- Job: clamps a gripper's pad plate to its carrier, and leaves a smooth back on the finger.
- Datum: lower edge of the pad plate; distances run towards the fingertip.
- It lies on the carrier's flat tongue, 14 mm wide and 5 mm thick, which ends at 15.5 mm. Beyond the tongue is the pad plate, 22 mm wide and 5 mm thick, tapped through.
- Two M3 x 12 cap screws, at 4.5 and 11.5 mm on the centre line, go in through this part. Their heads are Ø5.5 x 3. They must use most of the plate's thread without coming out at its front.
- Load: the screws' tightening, plus up to 425 N of pull on the lower one when the finger grips at its tip.
- The finger reaches between loose parts and beside hands.
- Yearly need: 1,200.

The screw length decides the floor under the heads. With 2.4 mm there and 5 mm of tongue, 4.6 mm of thread enters the 5 mm plate. The heads need 3.1 mm to lie just under the surface, so the block is 5.5 mm thick.

It is 15.4 mm long and centred on the two screws, which leaves 1.2 mm outside each Ø6 counterbore. Its 16 mm width covers the tongue and stays within the pad plate. The 3 mm corners and a 1 mm chamfer round the back keep it from catching parts or skin; the chamfer just clears the counterbores.

The 425 N adds 29 MPa under a screw head, so 6061 is enough. The block is milled from flat bar, with all its features cut from one side.

The model, in FreeCAD:

```python
"""Tip block."""

import FreeCAD as App
import Part
from FreeCAD import Vector

PAD_START = 6.5  # the pad plate's lower edge, above a pin in the carrier
TIP_SCREWS = (11, 18)  # above the same pin; less start, they are the distances from the plate's lower edge
CLEAR = {2.5: 2.9, 3: 3.4, 4: 4.5, 5: 5.5, 6: 6.6, 8: 9}
HEAD_ROOM = {3: 6, 4: 8, 5: 9.5, 6: 11, 8: 14}


def bored(d, seat, depth):
    """A counterbored hole down from z = 0; the head sits at -seat."""
    head = Part.makeCylinder(HEAD_ROOM[d] / 2, seat + 0.1, Vector(0, 0, -seat))
    shank = Part.makeCylinder(CLEAR[d] / 2, depth, Vector(0, 0, -depth))
    return head.fuse(shank)


BLOCK = (5.5, 15.4, 16)
BLOCK_SEAT = 3.1
BLOCK_EDGE = 1

block = Part.makeBox(BLOCK[1], BLOCK[2], BLOCK[0], Vector(0.3, -BLOCK[2] / 2, 0))
block = block.makeFillet(3, [e for e in block.Edges if e.BoundBox.ZLength > BLOCK[0] / 2])
block = block.makeChamfer(BLOCK_EDGE, [e for e in block.Edges if e.CenterOfMass.z > BLOCK[0] - 0.01])
for y in TIP_SCREWS:
    block = block.cut(bored(3, BLOCK_SEAT, BLOCK[0]).translated(Vector(y - PAD_START, 0, BLOCK[0])))

result = block.removeSplitter()
Part.show(result)
```
